Brings water into the middle of a spray bar on a panel washing robot.

- Spray bar: 304 stainless tube, 16 mm outside, 1.5 mm wall, with a 10 mm hole in its top. The joint is permanent.
- Supply: a push-in hose fitting with a 7 mm long G1/4 male thread and a 20 mm hexagon. It points straight up from the bar, and a spanner must reach it clear of the bar.
- Water: 10 bar at most; about 11 l/min at 6 bar.
- The hose tugs at it as the bar moves.
- Outdoors, always wet, no coating.

200 a year.

The bar is 304, so I use 304 here and weld the two together; they are then passivated as one piece. A G1/4 thread is 13.2 mm across and can't fit in a 10 mm hole, so the pipe has two diameters, turned from one bar.

The neck is 9.9 mm, a close fit in the hole for welding, and starts 5.5 mm from the bar's axis, so it sits in the wall all round. The boss is 18 mm across and 16 mm long, which leaves 2.4 mm of wall round the thread. Its thread is 9 mm deep for the fitting's 7.

The boss ends 49 mm from the bar's axis, with 25 mm of slim neck between it and the bar, so the spanner has room. The 6 mm bore passes 11 l/min at about 6.5 m/s, a velocity head of only 0.2 bar.

The model, in FreeCAD:

```python
"""Feed pipe."""

import FreeCAD as App
import Part
from FreeCAD import Vector

G14, G14_PITCH = 13.16, 1.337  # ISO 228 G1/4
LEAD = 0.5  # lead-in chamfer
NECK_D, NECK_BORE, NECK_IN = 10, 6, 5.5
FEED_END = 49
FEED_D = 18
BOSS_L = 16


def step(d, z0, z1):
    """A round step about the z axis."""
    return Part.makeCylinder(d / 2, abs(z1 - z0), Vector(0, 0, min(z0, z1)))


def tapped(d, depth, z, pitch):
    """A blind thread down from z, drilled three pitches deeper."""
    return [step(d, z - depth, z),
            step(round(d - pitch, 1), z - depth - 3 * pitch, z)]


end = FEED_END
boss_d = FEED_D
thread = G14
pitch = G14_PITCH

neck = step(NECK_D - 0.1, NECK_IN, end - BOSS_L)
boss = step(boss_d, end - BOSS_L, end)
rims = [e for e in boss.Edges if isinstance(e.Curve, Part.Circle)]
boss = boss.makeChamfer(LEAD, rims)
pipe = neck.fuse(boss).removeSplitter()
pipe = pipe.cut(step(NECK_BORE, 0, end))
for hole in tapped(thread, 9, end, pitch):
    pipe = pipe.cut(hole)

result = pipe.removeSplitter()
Part.show(result)
```
